- When a prosthetic finger bends at the knuckle, this part curls its tip. It also guides the spring that opens the finger.
- Two fixed 2 mm pins, 38.55 mm apart, one in the finger's base and one in its tip. It turns on both, in slits 1.7 mm wide.
- Room round each pin: 2.6 mm radius.
- Spring: 5.6 mm outside, 4.4 mm inside. It is slipped on from the base end and must bear on this part 27.5 mm from the base pin, with up to 11 N.
- The spring must not buckle sideways.
- Worst load: 32 N on the fingertip pulls the rod. The tip's lever is 30 mm against 3.15 mm at the rod.
- Open to sweat and dust. Needed: 800 a year.

The fingertip's 32 N becomes 32 × 30 / 3.15 = 305 N of tension. For a pull, a thin flat strap will do: hard 301 sheet, 1.52 mm thick, laser-cut, with both eyes reamed to 2.03 mm in a jig for a running fit.

The eyes are 4 mm across. That leaves 1.97 × 1.52 = 3.0 mm², so about 100 MPa. It also lets the spring pass: the corners of a 4 by 1.52 mm section span 4.3 mm, inside its 4.4 mm bore.

Between the eyes the strap does the spring's work in its own outline. From 7.5 mm on it is 3.8 mm wide, which fills the coils to 4.1 mm across the corners and keeps them straight. At 27.5 mm it steps out to 5.4 mm, and the last coil rests on that shoulder. Elsewhere it narrows to 2.6 mm. No collar or pin has to be added.

CAD program (CadQuery, mm):

```python
"""Coupling rod."""

import math
import cadquery as cq


def polar(radius, angle):
    return cq.Vector(radius * math.cos(math.radians(angle)), radius * math.sin(math.radians(angle)))


SHEET = 1.52
DOWEL_EYE = 2.03
SEGMENT = 39  # knuckle to middle joint
TIP_REST = 10  # bend of the middle joint with the finger open
ROD_ROOT, ROD_TIP = polar(5.7, -36), polar(5.2, 38 + TIP_REST)  # crossed four-bar, 1.13 to 1
LINK_EYE = 2
ROD_HALF, ROD_GUIDE, ROD_SHOULDER = 1.3, (7.5, 1.9), (27.5, 2.7)  # the return spring rides on the rod
NECK = 4  # radius of the hollows between eyes and rod

ROD = (cq.Vector(SEGMENT, 0) + ROD_TIP - ROD_ROOT).Length


def rod_blank(length):
    """The rod with an eye at each end, joined by hollows and their common tangents."""
    waist = ROD_HALF + NECK
    angle = math.degrees(math.atan2(waist, NECK) + math.acos((LINK_EYE + NECK) / math.hypot(NECK, waist)))
    eye = polar(LINK_EYE, angle)
    neck = cq.Vector(NECK, waist) - polar(NECK, angle)
    return (
        cq.Workplane("XY")
        .moveTo(eye.x, eye.y)
        .lineTo(neck.x, neck.y)
        .tangentArcPoint((NECK, ROD_HALF), relative=False)
        .lineTo(length - NECK, ROD_HALF)
        .tangentArcPoint((length - neck.x, neck.y), relative=False)
        .lineTo(length - eye.x, eye.y)
        .threePointArc((length + LINK_EYE, 0), (length - eye.x, -eye.y))
        .lineTo(length - neck.x, -neck.y)
        .tangentArcPoint((length - NECK, -ROD_HALF), relative=False)
        .lineTo(NECK, -ROD_HALF)
        .tangentArcPoint((neck.x, -neck.y), relative=False)
        .lineTo(eye.x, -eye.y)
        .threePointArc((-LINK_EYE, 0), (eye.x, eye.y))
        .close()
        .extrude(SHEET / 2, both=True)
    )


def mirrored(half):
    """An outline that is symmetric about its first axis, from one half."""
    return half + [(x, -y) for x, y in half[::-1]]


(first, guide), (last, shoulder) = ROD_GUIDE, ROD_SHOULDER
spring_guide = (
    cq.Workplane("XY")
    .polyline(mirrored([(first - 2, 1), (first, guide), (last, guide), (last, shoulder), (last + 1.2, shoulder), (last + 3, 1)]))
    .close()
    .extrude(SHEET / 2, both=True)
    .edges("|Z")
    .filter(lambda e: abs(e.Center().x - first) < 0.01)
    .fillet(2)
    .edges("|Z")
    .filter(lambda e: abs(e.Center().x - (last + 1.2)) < 0.01)
    .fillet(1)
)

result = (
    rod_blank(ROD)
    .union(spring_guide)
    .faces(">Z")
    .workplane(origin=(0, 0, 0))
    .pushPoints([(0, 0), (ROD, 0)])
    .hole(DOWEL_EYE)
)
```
